Vibration must not turn the damper adjusting screw of a swivel unit. We need the part that locks it.

The screw has an M12 × 1 thread and stands out of a steel sleeve. It projects 4.5 mm at its deepest setting, 6 mm normally and 12 mm at the most, including a 0.7 mm chamfer on its end. The sleeve's end is flat, with a 15 mm hexagon just behind it, whose corners are turned down to 16.6 mm. Further back a larger M18 × 1 nut, with a 16.9 mm core, locks the sleeve; fitters want to take that one off over this part, without upsetting the damper setting. The screw takes blows of 1,500 N along its axis at every second swing. Coolant spray reaches it. Standard spanner sizes, please. Each unit has two, so 3,000 a year.

At its deepest the screw offers 3.8 mm of full thread below its chamfer. The nut is 4 mm high with a 0.2 mm chamfer at each end, so its own thread also stops at 3.8 mm and is still fully engaged.

The large nut's 16.9 mm core decides the width. A 14 mm hexagon measures 16.2 mm over its corners and lets that nut pass; a 15 mm one, at 17.3 mm, would not, unless its corners were turned down like the sleeve's.

Fourteen millimetres leave only 1 mm of wall between the thread and the flats. The nut is therefore 42CrMo4, so that it can be tightened hard with 3.6 turns of thread.

Hexagon bar already has the flats, so slices are sawn from it, faced, crowned and tapped, then blackened. Both sides have the same 30 degree crown and thread chamfer, so it can go on either way round.

The model, in CadQuery:

```python
"""Thin nut."""

import math
import cadquery as cq

EDGE = 0.2
STROKE_M = 12
THIN_AF, THIN_H = 14, 4


def tan(degrees):
    return math.tan(math.radians(degrees))


def half_section(points):
    """Half the section of a round piece, from (diameter, z)."""
    return cq.Workplane("XZ").polyline([(d / 2, z) for d, z in points]).close()


def hexagon(across_flats, z=0):
    return cq.Workplane("XY", origin=(0, 0, z)).polygon(6, across_flats / math.cos(math.radians(30)))


def hex_crown(across_flats, corner_d):
    """The height of the 30 degree chamfer on a hexagon's corners."""
    return (corner_d - across_flats) / 2 * tan(30)


land, corners, e = THIN_AF - EDGE, THIN_AF + 3, EDGE
crown = hex_crown(land, corners)
nut = (
    half_section([(STROKE_M + 2 * e, 0), (land, 0), (corners, crown), (corners, THIN_H - crown), (land, THIN_H), (STROKE_M + 2 * e, THIN_H),
                  (STROKE_M, THIN_H - e), (STROKE_M, e)])
    .revolve(360, (0, 0, 0), (0, 1, 0))
    .intersect(hexagon(THIN_AF).extrude(THIN_H))
)

result = nut
```
